A wire link in a push-push latch has to stay down in its groove, so something must press on it with about 1 N, all the time and without power. The link is 1 mm thick, its top lies 1.3 mm below the joint face of a two-part plastic case, and it swings up to 1.3 mm to either side of a line from a 2 mm case screw, crossing that line about 8 mm from the screw. The screw and the joint are free to hold the part. It rubs on the link at every fold of the arm; 500,000 pieces a year.

A steady 1 N over a short reach suits a flat spring. It is blanked and bent from 0.15 mm hard 301 strip, which needs no heat treatment and does not rust.

The case screw passes through a 2.3 mm hole in its rounded end, and the case halves clamp it in a recess of the lower one, 0.15 mm deep and 3.6 mm wide, which also keeps it from turning. So it needs no fixing of its own. From a knee 2.6 mm past the screw it slopes down, at 12° when fitted, to a heel 8.2 mm out, where it meets the link. It is bent steeper than that, so that it presses. The last 1.4 mm turns up again, so that a smooth bend rubs on the wire and not a cut edge.

The 3.4 mm width covers the link's swing of up to 1.3 mm to each side. With 5.65 mm of free length, 1.1 N bends the leaf by 1.1 × 5.65³ / (3 × 182) = 0.36 mm, at 6.2 / 0.0128 = 490 MPa. That is low for hard 301.

CAD program (build123d, mm):

```python
"""Latch leaf, drawn as fitted: it is bent about 3.6 degrees steeper, so that it presses.

The origin is on the screw's axis, at the underside of the clamped end, 0.15 mm below the joint face.
"""

import math
from build123d import *

def polar(radius, angle, about=(0, 0)):
    return (about[0] + radius * math.cos(math.radians(angle)), about[1] + radius * math.sin(math.radians(angle)))


def bearing(start, end):
    """The direction from one point to another, in degrees."""
    return math.degrees(math.atan2(end[1] - start[1], end[0] - start[0]))


PIVOT = (0, 0)
CLEAR_D = 2.3
SPLIT = 26.5
LINK_WIRE = 1.0
LINK_Z = 24.7
LEAF_T = 0.15
LEAF_W = 3.4
LEAF_BEND = 0.8
LEAF_KNEE = 2.6
LEAF_SLOPE = 12
LEAF_TOE = 1.4
LEAF_SHIN = (SPLIT - LEAF_T - LINK_Z - LINK_WIRE / 2 + 0.05) / math.sin(math.radians(LEAF_SLOPE))


def disc(at, diameter):
    with BuildSketch() as sketch:
        with Locations(at):
            Circle(diameter / 2)
    return sketch.sketch


def belt(circles, inset=0.0):
    """The outline of a belt that runs anticlockwise round circles (centre, radius)."""
    circles = [(centre, radius - inset) for centre, radius in circles]
    pairs = list(zip(circles, circles[1:] + circles[:1]))
    normals = [bearing(a, b) - math.degrees(math.acos((ra - rb) / math.dist(a, b))) for (a, ra), (b, rb) in pairs]
    with BuildSketch() as sketch:
        with BuildLine():
            for k, ((a, ra), (b, rb)) in enumerate(pairs):
                CenterArc(a, ra, normals[k - 1], (normals[k] - normals[k - 1]) % 360)
                Line(polar(ra, normals[k], a), polar(rb, normals[k], b))
        make_face()
    return sketch.sketch


def bar(start, end, width):
    return belt([(start, width / 2), (end, width / 2)])


def prism(sketch, bottom, top, mode=Mode.ADD):
    return extrude(sketch.moved(Pos(0, 0, bottom)), amount=top - bottom, dir=(0, 0, 1), mode=mode)


knee = (LEAF_KNEE, LEAF_T / 2)
heel = polar(LEAF_SHIN, -LEAF_SLOPE, knee)
toe = polar(LEAF_TOE, LEAF_SLOPE, heel)
with BuildPart() as part:
    with BuildSketch(Plane.XZ):
        with BuildLine():
            FilletPolyline((-LEAF_W / 2, knee[1]), knee, heel, toe, radius=LEAF_BEND + LEAF_T / 2)
        trace(line_width=LEAF_T)
    extrude(amount=LEAF_W / 2, both=True)
    prism(bar(PIVOT, (toe[0] + 1, 0), LEAF_W) - disc(PIVOT, CLEAR_D), -LEAF_SHIN, 1, Mode.INTERSECT)

result = part.part
```
